Slotted light sensors beside a linear axis must see the carriage, and this part reaches from the carriage into them. From the top of the carriage's cover (z = 0) and the axis centreline, the sensor slots are 5 wide, centred at y = 42.7, open at z = -7.3 and 9 deep. The limit beams stand 6 mm beyond each end of the stroke. They must go dark only after the stroke has ended, and stay dark until the carriage is 9.4 mm past it. M2 threads lie under the cover at x = ±4.5, y = 20, between two tool pads 20 apart; tooling may lie flat across those at z = 2.7. Expect a 50 N knock downward at y = 42.7. The yearly number is 500.

A blade 10 wide darkens a beam 5 mm either side of the carriage's middle. The limits therefore trip 1 mm past the stroke and stay dark until 11 mm past it, more than the 9.4 needed.

It is laser-cut from 2 mm stainless 304 and folded once. In the slot that leaves 1.5 on each side, and the tip at z = -14.3 stops 2 above the bottom.

The knock sets the thickness. At the edge of the foot, y = 25, the arm is 10 wide and the lever 17.7, so the stress is 50 x 17.7 / 6.7 = about 133 MPa, below 304's yield of roughly 200. At 1.5 mm it would be 236.

The foot is 18 x 10 and fits between the pads with 1 mm on each side. Countersunk holes keep the screws flush, so tooling passes 0.7 above.

CAD program (FreeCAD, mm):

```python
"""Sensor flag."""

import math

import FreeCAD as App
import Part
from FreeCAD import Vector

BODY_W = 54
HALF_W = BODY_W / 2
CLEARANCE = {2: 2.4, 3: 3.4, 4: 4.5}
COUNTERSINK = {2: 4.6, 3: 6.8}
RAIL_Z = 6.5  # floor of the rail's channel
GUIDE_H = 14
SADDLE_H = 30
SADDLE_Z = RAIL_Z + GUIDE_H
TABLE_Z = SADDLE_Z + SADDLE_H
BAR_H = 11
PAD_SPAN = 40
HOOD_T = 0.8
FLAG_W, FLAG_TIP_Z = 10, 48
FLAG_T, FLAG_R = 2, 2
FLAG_FOOT_L, FLAG_FOOT_W, FLAG_FOOT_R, FLAG_SCREW_SPAN = 18, 10, 1, 9  # between the pads
FLAG_SCREWS = [(side * FLAG_SCREW_SPAN / 2, PAD_SPAN / 2) for side in (-1, 1)]  # they hold the cover too
HOOD_Z = TABLE_Z + BAR_H
SENSOR_W = 13.4
BRACKET_T = 2.5
BRACKET_OFFSET = 6.5
SENSOR_Y = HALF_W + BRACKET_OFFSET + BRACKET_T
BEAM_Y = SENSOR_Y + SENSOR_W / 2
FLAG_DROP = HOOD_Z + HOOD_T - FLAG_TIP_Z

inner, outer = BEAM_Y - FLAG_T / 2, BEAM_Y + FLAG_T / 2

# both arcs of the bend share one centre
bend_y, bend_z = inner - FLAG_R, -FLAG_R


def point(y, z):
    return Vector(-FLAG_W / 2, y, z)


def bend_middle(radius):
    return point(bend_y + radius * math.sqrt(0.5), bend_z + radius * math.sqrt(0.5))


start = point(PAD_SPAN / 2, 0)
inner_top = point(bend_y, 0)
inner_side = point(inner, bend_z)
inner_tip = point(inner, -FLAG_DROP)
outer_tip = point(outer, -FLAG_DROP)
outer_side = point(outer, bend_z)
outer_top = point(bend_y, FLAG_T)
end = point(PAD_SPAN / 2, FLAG_T)
side = Part.Wire([
    Part.LineSegment(start, inner_top).toShape(),
    Part.Arc(inner_top, bend_middle(FLAG_R), inner_side).toShape(),
    Part.LineSegment(inner_side, inner_tip).toShape(),
    Part.LineSegment(inner_tip, outer_tip).toShape(),
    Part.LineSegment(outer_tip, outer_side).toShape(),
    Part.Arc(outer_side, bend_middle(FLAG_R + FLAG_T), outer_top).toShape(),
    Part.LineSegment(outer_top, end).toShape(),
    Part.LineSegment(end, start).toShape(),
])
flag = Part.Face(side).extrude(Vector(FLAG_W, 0, 0))

foot = Part.makeBox(FLAG_FOOT_L, FLAG_FOOT_W, FLAG_T,
                    Vector(-FLAG_FOOT_L / 2, PAD_SPAN / 2 - FLAG_FOOT_W / 2, 0))
foot = foot.makeFillet(FLAG_FOOT_R, [e for e in foot.Edges if e.BoundBox.ZLength > FLAG_T / 2])
flag = flag.fuse(foot).removeSplitter()

hole_r, sink_r = CLEARANCE[2] / 2, COUNTERSINK[2] / 2
sink_h = sink_r - hole_r  # 90 degree countersink
for x, y in FLAG_SCREWS:
    flag = flag.cut(Part.makeCylinder(hole_r, FLAG_T + 2, Vector(x, y, -1)))
    flag = flag.cut(Part.makeCone(hole_r, sink_r, sink_h, Vector(x, y, FLAG_T - sink_h)))

result = flag
Part.show(result)
```
